Twelve cables and air tubes, 20 mm across as a bundle, rise through the middle of a robot's base reducer. The reducer's hollow shaft spins at up to 3,125 rpm, and the lines must never touch it. Design the guard between them.

It is held by the turret's hub and turns slowly with it. Heights count from the hub's upper face, downward negative. The hub has three M3 threads on a 48 mm circle and a 34.2 mm bore down to −8. The spinning bore is 36 mm across, from −9 to −89.5. Below that, a motor mount leaves an opening 38 mm across at −100 to −105. The guard should reach past it, so that its end can't catch a line.

The lines twist and rub inside as the arm turns ±170°. Some grease is about. Yearly need: 1,200.

Cables rub here for the life of the arm, so I choose acetal, which is slippery and stands grease. A long thin tube with a flange suits injection moulding at 1,200 a year.

The tube hangs 108 mm below its flange, 3 mm past the motor mount. Both surfaces taper by 0.55° so that it leaves the mould, and the wall stays 2 mm throughout. Outside it measures 34 mm under the flange and 31.9 mm at the free end. That leaves 0.1 mm all round in the hub, which centres it, and at least 1 mm to the spinning bore. Inside it narrows from 30 to 27.9 mm, still roomy for the 20 mm bundle.

The flange is 58 mm across and 2.5 mm thick, with three 3.4 mm holes for the M3 screws.

CAD program (build123d, mm):

```python
"""Base tube."""

import math
from typing import NamedTuple
from build123d import *

LEAD = 0.5  # lead-in chamfer
PITCH = {3: 0.5, 4: 0.7, 5: 0.8, 6: 1, 8: 1.25}
CLEAR = {3: 3.4, 4: 4.5, 5: 5.5, 6: 6.6, 8: 9}
DRILL_POINT = 140
UP = (0, 0, 1)


class Holes(NamedTuple):
    """Like holes that start at points on a face and run against its normal, out."""
    points: list
    out: tuple
    d: float
    depth: float
    kind: str = "drill"  # drill, tap or ream
    spot: tuple = None  # counterbore above the points: diameter, height
    fine: float = 0  # pitch, where it is not the coarse one
    sink: float = 0  # diameter of a countersink

    @property
    def pitch(self):
        return self.fine or PITCH[self.d]


def polar(circle, count, start=0, about=(0, 0)):
    turns = [math.radians(start + 360 * k / count) for k in range(count)]
    return [(about[0] + circle / 2 * math.cos(t), about[1] + circle / 2 * math.sin(t)) for t in turns]


def at_z(z, points):
    return [(x, y, z) for x, y in points]


class HollowUnit(NamedTuple):
    name: str
    od: float
    flange: float
    circle: float
    screw: int
    body: float
    depth: float
    out_z: float
    length: float
    bore: float
    shaft: float
    out_d: float
    out_circle: float
    in_d: float
    in_circle: float
    in_screw: int
    dowel: tuple  # circle and angle of the dowel in its output
    grams: tuple  # housing, output, input

    @property
    def in_z(self):
        return self.out_z + 1 - self.length


J1_UNIT = HollowUnit("strain wave reducer, hollow unit 32, 50 to 1, 76 N m, bore 36, nickel-plated, with grease ports", 147, 11, 132, 5, 115, 32.5, 25, 65.5, 36, 44, 97, 72, 54, 45, 4, (72, 15), (3010, 900, 400))


class Turned(NamedTuple):
    outside: list
    inside: list = []
    seam: tuple = None  # a groove round the outside: middle, width, depth


J1_TUBE_CIRCLE, J4_TUBE_CIRCLE, TUBE_FLANGE = 48, 26.5, 2.5
TUBE_DRAFT = 0.55


def liner(d, wall, length, flange):
    """A moulded tube that hangs from its flange."""
    taper = 2 * length * math.tan(math.radians(TUBE_DRAFT))
    return Turned([(d - taper, -length), (d, 0), (flange, 0), (flange, TUBE_FLANGE)], [(d - taper - 2 * wall, -length), (d - 2 * wall, TUBE_FLANGE)])


J1_TUBE = liner(J1_UNIT.bore - 2, 2, 108, 58)
J1_TUBE_HOLES, J4_TUBE_HOLES = (Holes(at_z(TUBE_FLANGE, polar(circle, 3)), UP, CLEAR[3], TUBE_FLANGE + 1) for circle in (J1_TUBE_CIRCLE, J4_TUBE_CIRCLE))


def spun(profile):
    """A solid turned about Z from (diameter, height) points."""
    return Solid.revolve(Face(Wire.make_polygon([(d / 2, 0, z) for d, z in profile])), 360, Axis.Z)


def drill_depth(holes):
    """Depth of the drill's full diameter."""
    return holes.depth + (2 * holes.pitch if holes.kind == "tap" else 1 if holes.kind == "ream" else 0)


def drill_size(holes):
    return round(holes.d - holes.pitch, 1) if holes.kind == "tap" else round(holes.d - 0.2, 1) if holes.kind == "ream" else holes.d


def point_length(d):
    return d / 2 / math.tan(math.radians(DRILL_POINT / 2))


def drill(*patterns):
    """Cuts hole patterns into the piece that is being built."""
    tools = []
    for holes in patterns:
        core, deep = drill_size(holes), drill_depth(holes)
        mouth = [(0, holes.spot[1]), holes.spot, (holes.spot[0], 0)] if holes.spot else [(0, 0)]
        mouth += [(holes.sink, 0), (holes.d, (holes.d - holes.sink) / 2)] if holes.sink else [(holes.d, 0)]
        step = [(core, -holes.depth), (core, -deep)] if holes.kind != "drill" else []
        tool = spun([*mouth, (holes.d, -holes.depth), *step, (0, -deep - point_length(core))])
        tools += [Plane(at, z_dir=holes.out) * tool for at in holes.points]
    add(tools, mode=Mode.SUBTRACT)


def eased(turned):
    """The closed half section of a turned piece, with a lead-in on every outer corner."""
    (_, low), (_, high) = turned.outside[0], turned.outside[-1]
    ring = turned.outside + (turned.inside[::-1] or [(0, high), (0, low)])
    points = []
    for before, at, after in zip(ring[-1:] + ring, ring, ring[1:] + ring[:1]):
        a, p, b = (Vector(d / 2, z) for d, z in (before, at, after))
        cut = min(LEAD, 0.4 * (p - a).length, 0.4 * (b - p).length)
        outer = (p - a).normalized().cross((b - p).normalized()).Z > 0.5 and at[0] > 0
        points += [(2 * q.X, q.Y) for q in ((p + (a - p).normalized() * cut, p + (b - p).normalized() * cut) if outer else (p,))]
    return points


def turn(turned):
    add(spun(eased(turned)))
    if turned.seam:
        (z, width, depth), d = turned.seam, max(d for d, _ in turned.outside)
        add(spun([(d - 2 * depth, z - width / 2), (d + 1, z - width / 2), (d + 1, z + width / 2), (d - 2 * depth, z + width / 2)]), mode=Mode.SUBTRACT)


def turned_and_drilled(turned, *holes):
    with BuildPart() as piece:
        turn(turned)
        drill(*holes)
    return piece.part


result = turned_and_drilled(J1_TUBE, J1_TUBE_HOLES)
```
